- Lets a robot's drive electronics be mounted and wired on the bench, then set into their bay as one.
- Bay: flat floor 196 mm wide, with four M5 nuts pressed in underneath. Datum: midway between the rear pair, x forward, y to the right. Nuts at x 0 and 167, y ±80. The floor runs from x -25 to 264.
- Two motor drivers, M4 at x 2 and 72, y ±38.
- Contactor, M4 at x 113, y -16 and -74; battery guard, M4 at x 113, y 14 and 76. The lugs of all these units are 3 mm thick.
- Circuit board on standoffs with 5 mm M3 studs, at x 160 and 230, y ±65.
- Load: about 0.6 kg, shaken on stony ground.
- Once it is in, nobody can reach under it. Ten a year.

Since no nut can be held from below, the plate itself has to carry the threads. That sets its thickness: 6 mm of 6061 gives the M4 screws 5 mm of grip after the 3 mm lugs, and takes the whole 5 mm stud of an M3 standoff without touching the floor.

It is laser-cut flat, 256 × 180 mm, which leaves 8 mm to each wall of the bay. Eight M4 and four M3 holes are then tapped, and four plain 5.5 mm holes meet the nuts in the floor.

A full plate would weigh about 750 g for 600 g of equipment. Four windows under the units and the board take away 38 % of it and cost only a little laser time. The strips left between them run through the screw rows, so every thread keeps full metal round it.

CAD program (CadQuery, mm):

```python
"""Tray. Here x runs to the rear, from a point 145 mm behind the brief's datum; y is the same, and z = 0 is the underside."""

import cadquery as cq

CLEAR = {2.5: 2.9, 3: 3.4, 4: 4.5, 5: 5.5, 6: 6.6, 8: 9}
LUG_L = 14
BAY_NUTS = [(x, y) for x in (145, 312) for y in (-80, 80)]
TRAY_X, TRAY_L, TRAY_W, TRAY_T = -262, 256, 180, 6
TRAY_WINDOWS = ((-347, 0, 42, 150), (-182, 0, 48, 150), (-258, -45, 52, 40), (-258, 45, 52, 40))  # x, y, length, width
BASE_BOARD, BASE_BOARD_X, BOARD_MARGIN = (80, 140), -340, 5
UNITS = {  # length, width, height, plugs
    "Motor driver": (56, 56, 24, 3), "Contactor": (44, 62, 46, 3), "Battery guard": (48, 62, 28, 3), "Computer": (170, 120, 55, 8),
    "Converter": (74, 70, 32, 2), "Inertial unit": (44, 38, 22, 1), "Receiver": (70, 56, 24, 2), "Router": (90, 80, 30, 2), "Braking chopper": (100, 60, 30, 1)}
TRAY_UNITS = [("Motor driver", -182, -38, 0), ("Motor driver", -182, 38, 0), ("Contactor", -258, -45, 90), ("Battery guard", -258, 45, 90)]  # x, y, turn


def corners(size, margin=BOARD_MARGIN):
    return [(a * (size[0] / 2 - margin), b * (size[1] / 2 - margin)) for a in (-1, 1) for b in (-1, 1)]


def lug_holes(units):
    """Where the screws of these units stand."""
    return [
        (cq.Location((x, y, 0), (0, 0, 1), turn) * cq.Location((s * (UNITS[name][0] + LUG_L) / 2, 0, 0))).toTuple()[0][:2]
        for name, x, y, turn in units
        for s in (-1, 1)
    ]


TRAY_THREADS = {4: lug_holes(TRAY_UNITS), 3: [(BASE_BOARD_X + x, y) for x, y in corners(BASE_BOARD)]}


def rounded_plate(x, y, length, width):
    return cq.Workplane("XY").center(x, y).rect(length, width).extrude(TRAY_T).edges("|Z").fillet(6)


def make_tray():
    tray = rounded_plate(TRAY_X, 0, TRAY_L, TRAY_W)
    for window in TRAY_WINDOWS:
        tray = tray.cut(rounded_plate(*window))
    tray = (
        tray.faces(">Z").workplane(origin=(0, 0, TRAY_T))
        .pushPoints([(-x, y) for x, y in BAY_NUTS])
        .hole(CLEAR[5])
    )
    for m, points in TRAY_THREADS.items():
        tray = tray.faces(">Z").workplane(origin=(0, 0, TRAY_T)).pushPoints(points).hole(m)
    return tray


result = make_tray()
```
